A robot arm stands on a welded pedestal with four upright legs on a 500 mm square. Each leg fills the 757 mm between a 20 mm foot plate and a 25 mm top plate, which is faced to 23 mm under the robot's base after welding, and both plates close its ends. Rails 100 mm high and side panels meet it on two faces, 400 mm from the next leg. Bolts for the robot's base come within 208 mm of the centre one way and 177 mm the other, and must stay clear. The worst crash tips the pedestal with 14.9 kN m, which puts about 23 kN on one leg with the arm's weight, and another twists it with 6 kN m. Dry hall, painted after welding. 1,200 a year.

Stiffness matters more than strength here, since any tilt of the pedestal is multiplied at the gripper. I use square box section in S235, 100 × 100 × 6 mm, sawn to 757 mm. It has flat faces for rails and panels and needs only one drilled hole.

Less its rounded corners its area is about 2,190 mm², so 23 kN gives 10.5 MPa and changes the leg's length by 0.04 mm. On the 500 mm square its inner faces lie 200 mm from the centre, outside the bolts' 177 mm. The 6 mm wall takes a sound weld to the thick plates.

Welding closes both ends, so one 8 mm hole at mid-length, in a single face, lets the hot air out.

CAD program (build123d, mm):

```python
"""Pedestal leg."""

import functools
from collections import namedtuple
from build123d import *

PEDESTAL_H = 800
EDGE = 0.5  # chamfer on turned edges
LEAD_IN = 1  # chamfer at the mouth of a milled seat
PEDESTAL_FOOT = (800, 20)
LEG = 100
LEG_WALL = 6
PEDESTAL_SEAT = (510, 23)  # width and thickness of the band that is faced for the base after welding
LEG_L = PEDESTAL_H - PEDESTAL_SEAT[1] - PEDESTAL_FOOT[1]
Seat = namedtuple("Seat", "d z at mouth top lead", defaults=((0, 0), None, 8, LEAD_IN))  # a round cut down to z; mouth: where its lead-in lies
Boss = namedtuple("Boss", "d around z top")  # a pilot left standing in a round cut, with a lead-in at z = 0
Flat = namedtuple("Flat", "at w h r z top", defaults=(8,))  # a rounded rectangle cut down to z
Rim = namedtuple("Rim", "d z size", defaults=(LEAD_IN,))  # a chamfer round a cast boss that is faced at z
Groove = namedtuple("Groove", "d z width at root", defaults=((0, 0), 0))  # in a bore; with a root, round a pilot
Holes = namedtuple("Holes", "at d depth kind z thread pitch", defaults=("drill", 0, 0, 0))  # kind: drill, flat, ream, bottom ream or tap
Face_ = namedtuple("Face_", "plane cuts")


def top(z, x=0, y=0):
    return Plane((x, y, z), (1, 0, 0), (0, 0, 1))


def front(x, y=0, z=0):
    return Plane((x, y, z), (0, 1, 0), (1, 0, 0))


def tap_drill(holes):
    return round((holes.d - holes.pitch) * 20 + 0.01) / 20


def revolved(points, plane=Plane.XY, rim=0):
    """The solid that an outline of (radius, z) sweeps about the plane's z axis; rim rounds its outermost corners."""
    with BuildPart() as solid:
        with BuildSketch(Plane(plane.origin, plane.x_dir, -plane.y_dir)) as half:
            with BuildLine():
                Polyline(points, close=True)
            make_face()
            if rim:
                fillet(half.vertices().group_by(Axis.X)[-1], rim)
        revolve(axis=Axis(plane.origin, plane.z_dir))
    return solid.part


def disc(d, z0, z1, bore=0, plane=Plane.XY):
    return revolved([(bore / 2, z0), (d / 2, z0), (d / 2, z1), (bore / 2, z1)], plane)


def cutter(cut):
    """What a cut removes, and the places where it does."""
    if isinstance(cut, Seat):
        r = cut.d / 2
        wall = [(r, cut.top)] if cut.mouth is None else [(r, cut.mouth - cut.lead), (r + cut.lead, cut.mouth), (r + cut.lead, cut.top)]
        return revolved([(0, cut.z), (r, cut.z), *wall, (0, cut.top)]), [cut.at]
    if isinstance(cut, Boss):
        r, big = cut.d / 2, cut.around / 2
        return revolved([(r, cut.z), (big, cut.z), (big, cut.top), (r - EDGE, cut.top), (r - EDGE, 0), (r, -EDGE)]), [(0, 0)]
    if isinstance(cut, Rim):
        r = cut.d / 2
        return revolved([(r - cut.size - 1, cut.z + 1), (r + 1, cut.z - cut.size - 1), (r + cut.size + 3, cut.z + 1)]), [(0, 0)]
    if isinstance(cut, Groove):
        return disc(cut.d, cut.z, cut.z + cut.width, cut.root), [cut.at]
    if isinstance(cut, Flat):
        with BuildPart() as pocket:
            with BuildSketch(top(cut.z)):
                SlotOverall(cut.w, cut.h) if 2 * cut.r == cut.h else SlotOverall(cut.h, cut.w, rotation=90) if 2 * cut.r == cut.w else RectangleRounded(cut.w,
                    cut.h, cut.r)
            extrude(amount=cut.top - cut.z)
        return pocket.part, [cut.at]
    r, floor, mouth = cut.d / 2, cut.z - cut.depth, cut.z + 6
    if cut.kind == "tap":
        core = tap_drill(cut) / 2
        wall = [(0, floor - 0.364 * core), (core, floor), (core, cut.z - cut.thread), (r, cut.z - cut.thread)]
    elif cut.kind == "ream":  # the reamer stops 1 short of the drill
        wall = [(0, floor - 0.364 * (r - 0.15)), (r - 0.15, floor), (r - 0.15, floor + 1), (r, floor + 1)]
    else:
        wall = [(0, floor - {"flat": 0, "bottom ream": 0.6}.get(cut.kind, 0.364) * r), (r, floor)]
    return revolved([*wall, (r, mouth), (0, mouth)]), cut.at


def machine(faces):
    """Takes the seats and holes of each face out of the part that is being built."""
    tools = [plane.location * Pos(*at) * tool for plane, cuts in faces for tool, spots in map(cutter, cuts) for at in spots]
    if tools:
        add(tools, mode=Mode.SUBTRACT)


def box_tube(w, h, wall, length):
    with BuildPart() as tube:
        with BuildSketch():
            RectangleRounded(w, h, 1.5 * wall)
            RectangleRounded(w - 2 * wall, h - 2 * wall, wall / 2, mode=Mode.SUBTRACT)
        extrude(amount=length / 2, both=True)
    return tube.part


def vent(wide):
    """It lets the air out in welding"""
    return [Face_(front(wide / 2), [Holes([(0, 0)], 8, LEG_WALL + 1)])]


@functools.cache
def make_pedestal_leg():
    with BuildPart() as leg:
        add(box_tube(LEG, LEG, LEG_WALL, LEG_L))
        machine(vent(LEG))
    return leg.part


result = make_pedestal_leg()
```
